- Ties a cleaning robot's two frame rails together at mid-length and steadies a long drive shaft.
- Datum: centreline between the rails, heights down from their top faces.
- Rails: 30 mm wide, 60 mm deep, inner faces 336.4 mm apart. From outside, two M5 screws a side, 15 and 45 mm down, enter this part by 14 mm.
- A 110 mm brush roller turns on the centreline, 103.5 mm down; its bearings can raise it 2 mm. It is removed downward.
- A 12 mm shaft turns at 50 rpm, 135 mm to one side and 103.5 mm down, in a flange bearing with two M6 screws 48 mm apart and a 20 mm inner ring. It too should come out downward.
- Cable looms with 16 mm plugs pass at 128 mm each side, 30 mm down.
- A cover lies on the rails' tops.
- Load: the shaft's weight, and racking when the robot is carried.
- 300 a year, outdoors.

The part is a flat bridge with threads in its ends, so it is 10 mm 6061 plate: thick enough for M5 in the edge, tapped 16 mm deep. The outline is cut by laser. Only the faces that meet the rails are milled, because they set the frame's width. A 10 mm relief in each inner corner lets the rail seat fully.

Ledges under the rails locate them in height while the screws go in. The top edge lies 0.5 mm below the rails, so the cover rests on them.

An arch of 63 mm radius clears the roller by 8 mm, or 6 mm when it is raised, and leaves a 40 mm web above. The arch is open below, so the roller comes out. One leg reaches down to the shaft, with a 22 mm slot open at its foot and two M6 threads for the bearing. Two 32 mm holes pass the plugs with a rubber grommet around them. The plate is left bare.

The model, in OpenSCAD:

```openscad
// Middle plate: x across from the centreline, y up, z through the thickness. The rails' top faces lie at y = -1.5.

$fn = 96;
eps = 0.01;

WIDTH = 400;
SHEET = 1.5;
PLATE = 10;
COVER_PLAY = 0.3;  // a side, between cover and rails: powder coat and bends need it
MODULE_Z = -155;
RAIL_W = 30;
RAIL_H = 60;
RAIL_OUT = WIDTH / 2 - SHEET - COVER_PLAY;
RAIL_X = RAIL_OUT - RAIL_W / 2;
RAIL_Z = -SHEET - RAIL_H / 2;
RAIL_IN = RAIL_X - RAIL_W / 2;
RAIL_UNDER = RAIL_Z - RAIL_H / 2;
SLOT_Z = [RAIL_Z + RAIL_W / 2, RAIL_Z - RAIL_W / 2];
PLATE_TOP = -2;
PLATE_LEDGE = 14;
NOTCH_RELIEF = 10;
EDGE_TAP = 16;
CABLE_X = 128;
CABLE_HOLE = 32;
AXLE_X = 135;
WHEEL_D = 100;
AXLE_Z = MODULE_Z + WHEEL_D / 2;
SHAFT = 12;
KFL001 = [SHAFT, 20, 38, 48];
UNIT_WAY = 22;
BRUSH_D = 110;
BRUSH_ROOM = 8;

function unit(v) = v / norm(v);

// Points of a square corner at p, rounded by r, between its neighbours.
function corner(before, p, after, r) =
    let (a = unit(before - p), b = unit(after - p))
    r == 0 ? [p] : [for (t = [0 : 360 / $fn : 90]) p + r * (a * (1 - sin(t)) + b * (1 - cos(t)))];

// A flat face through square corners [x, y, radius].
module outline(points) {
    n = len(points);
    xy = [for (p = points) [p[0], p[1]]];
    polygon([for (i = [0 : n - 1]) each corner(xy[(i + n - 1) % n], xy[i], xy[(i + 1) % n], points[i][2])]);
}

// Corners of the right half, completed about x = 0.
function mirrored(half) =
    concat(half, [for (i = [len(half) - 1 : -1 : 0]) [-half[i][0], half[i][1], half[i][2]]]);

STEADY_HOLES = [for (side = [1, -1]) [-AXLE_X + side * KFL001[3] / 2, AXLE_Z]];

half = RAIL_X + 5;
ledge = RAIL_UNDER - PLATE_LEDGE;
foot = AXLE_Z - 22;
leg = [-AXLE_X - 36, -AXLE_X + 36];

// The plate's body: faces and ledges for the rails, tapped edges, two cable ways.
module cross_plate(lower_edge) {
    right = [[half, RAIL_UNDER, 0], [RAIL_IN, RAIL_UNDER, 0], [RAIL_IN, PLATE_TOP, 0]];
    difference() {
        linear_extrude(PLATE)
            difference() {
                outline(concat(lower_edge, mirrored(right)));
                for (side = [1, -1]) {
                    translate([side * RAIL_IN, RAIL_UNDER]) circle(d = NOTCH_RELIEF);
                    translate([side * CABLE_X, RAIL_Z]) circle(d = CABLE_HOLE);
                }
            }
        for (z = SLOT_Z, side = [0, 1])
            mirror([side, 0, 0])
                translate([RAIL_IN - EDGE_TAP, z, PLATE / 2])
                    rotate([0, 90, 0])
                        cylinder(d = 5, h = EDGE_TAP + eps);
    }
}

difference() {
    cross_plate([
        [-half, ledge, 3], [leg[0], ledge, 5], [leg[0], foot, 10],
        [leg[1], foot, 10], [leg[1], ledge, 10], [half, ledge, 3]
    ]);
    translate([0, 0, -eps])
        linear_extrude(PLATE + 2 * eps) {
            translate([0, AXLE_Z]) circle(BRUSH_D / 2 + BRUSH_ROOM, $fn = 192);
            // open below, so that the line shaft drops out
            hull()
                for (y = [AXLE_Z, 2 * foot - AXLE_Z])
                    translate([-AXLE_X, y]) circle(d = UNIT_WAY);
            for (p = STEADY_HOLES)
                translate(p) circle(3);
        }
}
```
